- Foot and floor of a sensor turret on a small drone. It joins the turret's cap and circuit board to the deck.
- Datum: the deck's seat, on the turret's middle; x right as seen from the front, y aft, z up.
- Deck: a recess of 22.8 x 17.2 mm. Screws of 1.7 mm come up at x ±7.5 and reach z 3.9. A 9.2 x 4.8 mm hole in the middle passes the lead.
- Cap: rim at z 7.5. Its opening is 22.4 x 27.8 mm, widened to 28.4 mm over the middle 7.8 mm.
- Board: underside at z 9.2, with a plug hanging 4.3 mm below its middle. Cap and board take 1.7 mm screws from below at (5, 10.3) and (−5, −10.3).
- It bears the craft's 1.6 N when that lies upside down.
- Made 50,000 times a year.

The plug and lead need room under the board, so the foot is a hollow neck, 22.3 x 16.7 mm outside at its lower end, with 1.1 mm walls. It is open at the top and has a lead hole in its floor. It fills the deck's recess with 0.25 mm a side.

Two bosses inside the neck take the deck screws in pilots 4.6 mm deep. Short ribs tie them to the end walls.

At z 7.5 the neck spreads into a 1.1 mm plate that closes the cap, clear all round by 0.13 mm at the rim and, since the cap's opening narrows upward, 0.11 mm at the plate's top. Its two ears end 0.6 mm shorter still, which leaves room for the remains of the moulding gate. Two posts lift the board to z 9.2, and the same screws clamp base, board and cap. Under their heads the neck's rounded root is cut flat.

ABS suits the light load. Beside the ears the neck's top stands out up to 0.17 mm past the plate, so the mould parts at the plate's underside, and one core forms the neck's inside.

The model, in FreeCAD:

```python
"""Turret base. Its ears end short of the cap's, which leaves room for the gate.
Heights count from the drone's floor: the deck's seat, the brief's z 0, is at z 44 here."""

import math
import FreeCAD as App
import Part
from FreeCAD import Vector

WALL = 1.1
DRAFT = math.tan(math.radians(1))
COVE = 0.5  # the radius of inside corners between walls
GATE_ROOM = 0.6  # beside a fit, for what is left of the gate
PILOT_D = 1.35
CLEAR_D = 1.9
BOSS_D = 3.4
TURRET_Z = 51.5
HEAD = (12.3, 15, 7)
EAR = (15.3, 5, 2)
NECK = (11.2, 8.4, 5.5)
NECK_Z = 44
TURRET_BOARD_Z = 53.2
NECK_SCREW_X, CAP_SCREWS = 7.5, [(5, 10.3), (-5, -10.3)]


def outline(size, z, by=0):
    """A closed wire at height z: a rounded rectangle of half sizes x and y and radius r, moved inward."""
    x, y, r = [s - by for s in size]
    arcs = []
    for k, (i, j) in enumerate(((1, 1), (-1, 1), (-1, -1), (1, -1))):
        centre = Vector(i * (x - r), j * (y - r), z)
        arcs.append(Part.makeCircle(r, centre, Vector(0, 0, 1), 90 * k, 90 * k + 90))
    edges = []
    for k, arc in enumerate(arcs):
        start = arc.valueAt(arc.LastParameter)
        following = arcs[(k + 1) % 4]
        edges += [arc, Part.makeLine(start, following.valueAt(following.FirstParameter))]
    return Part.Wire(edges)


def tiers(size, *levels):
    """A solid through one outline at several levels (z, inset)."""
    return Part.makeLoft([outline(size, z, by) for z, by in levels], True, True)


def prism(size, z0, z1, by=0):
    return Part.Face(outline(size, z0, by)).extrude(Vector(0, 0, z1 - z0))


def post(at, d, z0, z1):
    """A round post or hole of diameter d from z0 up to z1."""
    return Part.makeCylinder(d / 2, z1 - z0, Vector(*at, z0))


def rectangle(x0, x1, y0, y1, z):
    return Part.makePolygon([Vector(x0, y0, z), Vector(x1, y0, z), Vector(x1, y1, z),
                             Vector(x0, y1, z), Vector(x0, y0, z)])


def two(shape):
    return [shape, shape.mirror(Vector(0, 0, 0), Vector(1, 0, 0))]


floor = TURRET_Z + WALL
stalk = tiers(NECK, (NECK_Z, 0.05), (TURRET_Z, -0.08))
plate = [prism(size, TURRET_Z - 1, floor, WALL + 0.15) for size in (HEAD, (EAR[0] - GATE_ROOM, *EAR[1:]))]

# the stalk under a wide slab, with a cove between them, trimmed to the plate
base = stalk.fuse(Part.makeBox(40, 40, WALL, Vector(-20, -20, TURRET_Z))).removeSplitter()
cove_edges = [e for e in base.Edges
              if abs(e.CenterOfMass.z - TURRET_Z) < 0.01
              and abs(e.CenterOfMass.x) < 15 and abs(e.CenterOfMass.y) < 15]
base = base.makeFillet(COVE, cove_edges)
base = base.common(stalk.multiFuse(plate).removeSplitter()).removeSplitter()
base = base.cut(tiers(NECK, (NECK_Z + WALL, WALL), (floor, WALL - 0.13))).removeSplitter()

# screw bosses, each with a rib to the wall
root, face = NECK_Z + 0.5, NECK_Z + 5.6
grow = DRAFT * (face - root)
boss = Part.makeCone(BOSS_D / 2 + grow, BOSS_D / 2, face - root, Vector(NECK_SCREW_X, 0, root))
rib = Part.makeLoft([
    rectangle(NECK_SCREW_X - grow, NECK[0] - 0.6 + grow, -1.2 - grow, 1.2 + grow, root),
    rectangle(NECK_SCREW_X, NECK[0] - 0.6, -1.2, 1.2, face),
], True, True)
base = base.multiFuse(two(boss) + two(rib) + [post(at, BOSS_D, floor, TURRET_BOARD_Z) for at in CAP_SCREWS])
base = base.removeSplitter()

# the inside edges that lie on the neck's floor, and those that rise from it between rib and wall
standing = []
for e in base.Edges:
    heights = [v.Z - NECK_Z - WALL for v in e.Vertexes]
    c = e.CenterOfMass
    if abs(min(heights)) < 0.01 and (max(heights) < 0.01 or (abs(c.x) > 10 and abs(c.y) < 2)):
        standing.append(e)
base = base.makeFillet(COVE, standing)

# flat seats for the screws' heads
base = base.cut([post(at, BOSS_D, TURRET_Z - COVE, TURRET_Z) for at in CAP_SCREWS]).removeSplitter()

holes = [post((x, 0), PILOT_D, NECK_Z, NECK_Z + 4.6) for x in (NECK_SCREW_X, -NECK_SCREW_X)]
holes += [post(at, CLEAR_D, TURRET_Z, TURRET_BOARD_Z) for at in CAP_SCREWS]
holes.append(prism((4.6, 2.4, 1), NECK_Z, NECK_Z + WALL))
base = base.cut(holes).removeSplitter()

result = base
Part.show(result)
```
